- Carries the left arm support of a wearable lifting frame from the back plate round to the hip, and anchors the waist belt.
- Datum: the wearer's mid-line, at the middle plane of this part's flat rear section and at the band's mid-height.
- Back plate: four M3 screws, 66 and 86 mm out, 15 mm above and below. The part must also fit 10 mm further out, for wider hips.
- Drive box: lies flat against the rear face of the flat rear section, from 4 mm below the datum upward, so no nut or screw head fits behind the upper screws.
- Ball socket: its flat mounting plate, 44 wide and 50 high, bears on this part's outer face, centred there 135.4 out and 11.4 forward, turned 24 degrees to the back. Four M5 screws pass through at 9.5 either side, 5 above and 16 below; one M4 screw holds the plate 20 above.
- The ball's centre stands 38 mm off the mounting face and carries 100 N downward.
- The padded hip reaches 174 mm out.
- Belt: 50 × 1 mm webbing, looped on about 125 forward and 5 up, rising 7 degrees.
- Worn in sweat. 100 a year.

The ball's load acts 39.5 mm from the middle of the sheet, so it twists the band. In 3 mm sheet, 54 mm high, that gives 3 × 3,950 / (54 × 3²) = 24 MPa, which 7075-T6 carries easily. Black anodising keeps sweat off the metal.

The blank is cut by laser and rolled in two bends, of 24 and 66 degrees. Their middle radii are 40 and 26 mm: hard 7075 cracks in tight bends, and 26 mm is more than eight thicknesses. About 51 mm of flat remains between the bends for the 44 mm socket plate.

Eight M3 holes at 10 mm pitch are tapped in the rear section. Four are used at a time, which gives the two hip widths without loose nuts.

The front end grows to 64 mm and stands square to the rising belt. Its 4 × 52 mm slot leaves an 8 mm bar for the webbing to turn round, 6 mm above and, as the lower edge does not rise with the belt, 4.8 mm below. Square edges, as the laser leaves them, would fray the webbing, so the bar's are rounded to 1 mm before anodising. The rounding runs on round the slot and the wing's whole rim; the 52 mm of flat height that it leaves still carries the 50 mm socket plate.

The part in FreeCAD (millimetres):

```python
"""Left hip wing. It lies with y down, z forward and the wearer's left toward -x; the origin is 26.5 mm behind the brief's datum."""

import math
import FreeCAD as App
import Part
from FreeCAD import Vector

BELT_REAR = 25  # where the box meets the hip band
SHEET, BAND_H = 3, 54  # back plate and hip wings
WING_ROOT, WING_KNEE, WING_SIDE, WING_END, WING_TURN = 45, 106, 176, 156, 24
WING_SCREWS, WING_PITCH, WING_ROW = (66, 86), 10, 15  # each wing can be set one pitch further out
WING_BAR, WING_SLOT, WING_EYE = 8, (4, 52), 5  # the belt's slot, and its height on the wing
WING_ROUND = 1  # radius of the edges that the webbing turns round
SEAT_ALONG = 31.5
PLATE_SCREW = 20
SOCKET_SCREWS = [(side * 9.5, high) for high in (5, -16) for side in (-1, 1)]  # across and up
BELT_LIFT = 7
CLEAR = {2: 2.4, 2.5: 2.9, 3: 3.4, 4: 4.5, 5: 5.5}


def outline(*corners):
    """A face through corners (x, y) or (x, y, radius)."""
    arcs = []
    for a, b, c in zip(corners[-1:] + corners[:-1], corners, corners[1:] + corners[:1]):
        tip = Vector(b[0], b[1], 0)
        way_in = (tip - Vector(a[0], a[1], 0)).normalize()
        way_out = (Vector(c[0], c[1], 0) - tip).normalize()
        angle = way_in.getAngle(way_out)
        radius = b[2] if len(b) > 2 else 0
        reach = radius * math.tan(angle / 2)
        middle = tip + (way_out - way_in).normalize() * (radius / math.cos(angle / 2) - radius)
        arcs.append((tip - way_in * reach, middle, tip + way_out * reach, radius))
    edges = []
    for (start, middle, end, radius), following in zip(arcs, arcs[1:] + arcs[:1]):
        if radius:
            edges.append(Part.Arc(start, middle, end).toShape())
        edges.append(Part.LineSegment(end, following[0]).toShape())
    return Part.Face(Part.Wire(edges))


WING_MID = BELT_REAR + SHEET / 2
WING_TAPS = [(x, row * WING_ROW) for x in range(WING_SCREWS[0] - WING_PITCH, WING_SCREWS[1] + 1, WING_PITCH) for row in (-1, 1)]


def wing_line(d):
    """The wing's line in the xz plane, set off by d toward the inside of its bends."""
    turn = math.radians(WING_TURN)
    side_z = WING_MID + (WING_SIDE - WING_KNEE) * math.tan(turn)
    return [
        (-WING_ROOT, WING_MID + d),
        (-WING_KNEE + d * math.tan(turn / 2), WING_MID + d, 40 - d),
        (-WING_SIDE + d, side_z + d * math.tan((math.pi / 2 - turn) / 2), 26 - d),
        (-WING_SIDE + d, WING_END + 20),
    ]


# the bent sheet, wider and longer than the wing
section = outline(*wing_line(-SHEET / 2), *reversed(wing_line(SHEET / 2)))
upright = App.Placement(Vector(0, BAND_H, 0), App.Rotation(Vector(1, 0, 0), 90))
sheet = section.extrude(Vector(0, 0, 2 * BAND_H)).transformed(upright.toMatrix())

# the wing's outline, seen along x
half = BAND_H / 2
sideways = App.Placement(Vector(-2 * WING_SIDE, 0, 0), App.Rotation(Vector(1, 1, 1), 120))  # x to y, y to z
through = Vector(0, 0, 2 * WING_SIDE)
end = App.Placement(Vector(0, -WING_EYE, WING_END), App.Rotation(Vector(1, 0, 0), BELT_LIFT))  # it widens for the belt's slot, and stands square to the belt
low, high = (end.multVec(Vector(0, side * (half + WING_EYE), 0)) for side in (1, -1))
edge = [(half, 0), (half, low.z, 4), (high.y, high.z, 4), (high.y + 2, high.z - 14, 8), (-half, high.z - 28, 12), (-half, 0)]
wing = sheet.common(outline(*edge).extrude(through).transformed(sideways.toMatrix()))

root = [e for e in wing.Edges if abs(e.Length - SHEET) < 1e-3 and e.CenterOfMass.x > -WING_ROOT - 1e-3]
wing = wing.makeFillet(6, root)

slot_z = -WING_BAR - WING_SLOT[0] / 2
slot = outline(*[(a * WING_SLOT[1] / 2, slot_z + b * WING_SLOT[0] / 2, 1) for a, b in ((-1, -1), (1, -1), (1, 1), (-1, 1))])
wing = wing.cut(slot.extrude(through).transformed((end * sideways).toMatrix()))

bar = [e for e in wing.Edges if e.Length > WING_SLOT[1] / 2 and e.CenterOfMass.z > WING_END - WING_BAR - WING_SLOT[0] / 2]
wing = wing.makeFillet(WING_ROUND, bar)  # runs on round the slot and the whole rim

holes = [Part.makeCylinder(3 / 2, 3 * SHEET, Vector(-x, y, BELT_REAR - SHEET)) for x, y in WING_TAPS]

# the socket's seat, on the slanting part of the wing
seat = App.Placement(Vector(-WING_KNEE, 0, WING_MID), App.Rotation(Vector(0, 1, 0), WING_TURN))
normal = seat.Rotation.multVec(Vector(0, 0, 1))
for side, height in SOCKET_SCREWS:
    holes.append(Part.makeCylinder(CLEAR[5] / 2, 3 * SHEET, seat.multVec(Vector(side - SEAT_ALONG, -height, -1.5 * SHEET)), normal))
# the screw that holds the socket plate while the socket is fitted
holes.append(Part.makeCylinder(4 / 2, 3 * SHEET, seat.multVec(Vector(-SEAT_ALONG, -PLATE_SCREW, -1.5 * SHEET)), normal))

result = wing.cut(holes)
Part.show(result)
```
